Turned by a cross handle, this screw drives a swivelling cone into a tube's end. Heights are in mm from the underside of the threaded boss, up positive.

- The boss has an M14 × 1.5 right-hand thread from 0 to 20.5. The screw enters from above; the cone is fitted afterwards from below.
- The cone's point works from −38.3 up to −23.2, where its top meets the boss.
- Measured from its point, the cone has a 10 bore open at 23.2, a ring groove 10.8 across and 1.3 wide centred at 19, and a 118° floor with its apex at 10.8.
- A 6 mm ball between screw and floor takes the thrust, 8.5 kN at most. A snap ring of 0.8 wire lifts the cone.
- The handle is a 7 mm rod that slides through; torque is 14 N·m.
- 20,000 a year, greased, in damp vans.

Everything above the cone has to pass down through an M14 thread or stay above it, so the screw is a plain stem, a thread and a 13 mm head. 42CrMo4 wire is cold formed to that shape. Thread and ring groove are then cut, and the screw is drilled, hardened and blackened.

The 9.8 mm stem ends in a cup 1.3 mm deep that fits the ball. Its mouth covers 19 mm², so 8.5 kN presses with about 440 MPa. The ring groove is 8.2 mm across, deep enough to swallow the whole wire while the cone is pushed on; that neck carries 161 MPa.

The thread ends 46.5 mm from the stem's end, which leaves 3.7 mm above the boss at the lowest point. The cross hole is 7.2 mm with opened mouths, and leaves 2.9 mm of head on each side.

The part in CadQuery (millimetres):

```python
"""Feed screw. z runs up from the stem's end, not from the underside of the boss."""

from math import radians, tan
import cadquery as cq

FEED_D, FEED_PITCH, HEAD_D, HEAD_EDGE = 14, 1.5, 13, 0.6
CREST_D, THREAD_DEPTH, THREAD_ROOT = 13.9, 0.92, 0.3  # class 6g, pitch diameter 12.94; the depth counts from the nominal size
THREAD_START, THREAD_TURNS = 11, 24
CREST_END, HEAD_START, SCREW_LENGTH = 46.5, 47.5, 59.5
CROSS_Z, CROSS_D, CROSS_MOUTH = 52, 7.2, 8.6
STEM_D = 9.8
RING_Z = 3
RING_GROOVE_WIDTH, STEM_GROOVE_D = 1.3, 8.2  # takes the whole wire as the cone goes on; its end play leaves the thrust to the ball
BALL_D = 6
CUP_DEPTH = 1.3


def thread_turn():
    """One turn of the feed thread's 60 degree groove."""
    root, depth = FEED_D / 2 - THREAD_DEPTH, THREAD_DEPTH + 0.05
    inner = THREAD_ROOT / 2
    outer = inner + depth * tan(radians(30))
    helix = cq.Wire.makeHelix(FEED_PITCH, FEED_PITCH, root)
    return (
        cq.Workplane("XZ")
        .polyline([(root, -inner), (root + depth, -outer), (root + depth, outer), (root, inner)])
        .close()
        .sweep(cq.Workplane(obj=helix), isFrenet=True)
    )


stem, crest, head = STEM_D / 2, CREST_D / 2, HEAD_D / 2
groove = STEM_GROOVE_D / 2
screw = (
    cq.Workplane("XZ")
    .polyline([
        (0, 0), (stem - HEAD_EDGE, 0), (stem, HEAD_EDGE),
        (stem, RING_Z - RING_GROOVE_WIDTH / 2), (groove, RING_Z - RING_GROOVE_WIDTH / 2),
        (groove, RING_Z + RING_GROOVE_WIDTH / 2), (stem, RING_Z + RING_GROOVE_WIDTH / 2),
        (stem, THREAD_START), (crest, THREAD_START + crest - stem),
        (crest, CREST_END), (head, HEAD_START),
        (head, SCREW_LENGTH - HEAD_EDGE), (head - HEAD_EDGE, SCREW_LENGTH), (0, SCREW_LENGTH),
    ])
    .close()
    .revolve(360, (0, 0, 0), (0, 1, 0))
    .cut(cq.Workplane("XY", origin=(0, 0, CUP_DEPTH - BALL_D / 2)).sphere(BALL_D / 2))
)

turn = thread_turn().val()
screw = screw.cut(cq.Workplane("XY").newObject(
    [turn.moved(cq.Location((0, 0, THREAD_START + k * FEED_PITCH))) for k in range(THREAD_TURNS)]
))

for plane, y in (("XZ", -HEAD_D / 2), ("ZX", HEAD_D / 2)):
    screw = (
        screw.copyWorkplane(cq.Workplane(plane, origin=(0, y, CROSS_Z)))
        .cskHole(CROSS_D, CROSS_MOUTH, 90, depth=HEAD_D / 2)
    )

result = screw
```
